A servo motor's holding brake, 88 mm across and giving off 14 W, needs a closed housing between two plates that stand 55 mm apart. Each plate enters it with a 99.96 mm spigot, 7 long, that carries an O-ring; four M5 screws run through at (-28.5, 48.5) and its quarter turns, while the 149 mm stator housing ahead has the same 109.5 mm square outline, corners cut to 71, and its own four screws at the mirrored places. The brake's 3.5 mm lead leaves straight up, 31 mm behind the front face, through a rubber grommet for a 12 mm hole; the housing carries only the screws' clamping and under 1 kg behind it, in coolant splash, and 10,000 are made a year.

The section is constant and the stator housing shares its outline, so one 6063-T6 extrusion can serve both. It therefore has eight 6 mm screw channels, of which this piece uses four. That saves a second die, and there is no draft to machine away.

The profile comes with a 98 mm hole and is bored through to 100 mm, which cleans up 1 mm a side. This leaves 4.75 mm of wall at the middle of each flat, and 6 mm of air round the brake. Both mouths open at 20° to lead the O-rings in without cutting them.

Grooves 1.2 to 3 mm deep along the outside add cooling surface and save metal. The top keeps a plain band about 39 mm wide, where the 12 mm lead hole is drilled. A small blind hole, 2.5 mm wide and deep, stands beside it.

The model, in FreeCAD:

```python
"""Brake housing, along Z from its front face at z = 0 rearward, with Y up and the shaft's axis at x = y = 0.

Names that end in _Y, and the second number of PIN_HOLE_AT, are stations measured rearward from the motor's mounting face, which lies 173 ahead of this front face.
"""

import FreeCAD as App
import Part
from FreeCAD import Vector
import math

FLANGE_T, PLATE_T = 13, 11
STATOR_HOUSING_L = 149
BRAKE_HOUSING_L = 55
MIDDLE_Y = FLANGE_T + STATOR_HOUSING_L
BRAKE_HOUSING_Y = MIDDLE_Y + PLATE_T
TIE_AT = (28.5, 48.5)
TIE_CHANNEL = 6
LEAD_IN = 0.6
BODY, BODY_ARM, BODY_DIAGONAL, RIB_R = 109.5, 71, 108, 0.5
SIDE_GROOVES = [(12.3, 2, 3), (16.5, 2.2, 3), (21, 2.4, 3), (26, 3, 2), (31.3, 3, 2)]  # place, width, depth
TOP_GROOVES = SIDE_GROOVES[2:]  # the underside has the same
NOTCH_GROOVES, NOTCH_GROOVE_W, NOTCH_GROOVE_H = (43, 47, 51), 2.2, 1.2
RAW_BORE = 98
BORE = 100
LEAD_HOLE_Y, LEAD_HOLE_D, PIN_HOLE_AT, PIN_HOLE_D, PIN_HOLE_H = 204, 12, (7.5, 191), 2.5, 2.5


def turn(point, angle):
    """A point turned about the origin."""
    c, s = math.cos(math.radians(angle)), math.sin(math.radians(angle))
    return (point[0] * c - point[1] * s, point[0] * s + point[1] * c)


FRONT_TIES = [turn(TIE_AT, 90 * k) for k in range(4)]
REAR_TIES = [(-x, y) for x, y in FRONT_TIES]


def outline(points, radius):
    """A closed wire through points, with every corner rounded."""
    points = [Vector(x, y, 0) for x, y in points]
    corners = []
    for i, p in enumerate(points):
        a = (points[i - 1] - p).normalize()
        b = (points[(i + 1) % len(points)] - p).normalize()
        half_angle = a.getAngle(b) / 2
        setback = radius / math.tan(half_angle)
        middle = p + (a + b).normalize() * (radius / math.sin(half_angle) - radius)
        corners.append((p + a * setback, middle, p + b * setback))
    edges = []
    for i, corner in enumerate(corners):
        edges.append(Part.LineSegment(corners[i - 1][2], corner[0]).toShape())
        edges.append(Part.Arc(*corner).toShape())
    return Part.Wire(edges)


def mouth(d, z, way):
    """A bore's 20 degree lead-in, from its end face inward."""
    return Part.makeCone(d / 2 + LEAD_IN, d / 2, 1.6, Vector(0, 0, z), Vector(0, 0, way))


def extrusion_section():
    """Ribbed 6063 profile of both housings, with eight channels for the tie screws."""
    half, arm, floor = BODY / 2, BODY_ARM / 2, BODY_ARM / 2 - NOTCH_GROOVE_H

    def eighth(grooves):
        points = []
        for at, w, h in grooves:
            points += [(half, at - w / 2), (half - h, at - w / 2), (half - h, at + w / 2), (half, at + w / 2)]
        points.append((half, arm))
        for at in reversed(NOTCH_GROOVES):
            a, b = at + NOTCH_GROOVE_W / 2, at - NOTCH_GROOVE_W / 2
            points += [(a, arm), (a, floor), (b, floor), (b, arm)]
        return points[:-2] + [(BODY_DIAGONAL / math.sqrt(2) - floor, floor)]

    quarter = eighth(SIDE_GROOVES) + [(y, x) for x, y in reversed(eighth(TOP_GROOVES))]
    upper = quarter + [(-x, y) for x, y in reversed(quarter)]
    wires = [outline(upper + [(x, -y) for x, y in reversed(upper)], RIB_R)]
    wires.append(Part.Wire(Part.makeCircle(RAW_BORE / 2)))
    for x, y in FRONT_TIES + REAR_TIES:
        wires.append(Part.Wire(Part.makeCircle(TIE_CHANNEL / 2, Vector(x, y, 0))))
    return Part.makeFace(wires, "Part::FaceMakerBullseye")


housing = extrusion_section().extrude(Vector(0, 0, BRAKE_HOUSING_L))
housing = housing.cut([
    Part.makeCylinder(BORE / 2, BRAKE_HOUSING_L),
    mouth(BORE, BRAKE_HOUSING_L, -1),
    mouth(BORE, 0, 1),
])

down = Vector(0, -1, 0)
lead_hole = Part.makeCylinder(LEAD_HOLE_D / 2, 10, Vector(0, BODY / 2, LEAD_HOLE_Y - BRAKE_HOUSING_Y), down)
pin_hole = Part.makeCylinder(
    PIN_HOLE_D / 2, PIN_HOLE_H, Vector(-PIN_HOLE_AT[0], BODY / 2, PIN_HOLE_AT[1] - BRAKE_HOUSING_Y), down
)
housing = housing.cut([lead_hole, pin_hole])

result = housing
Part.show(result)
```
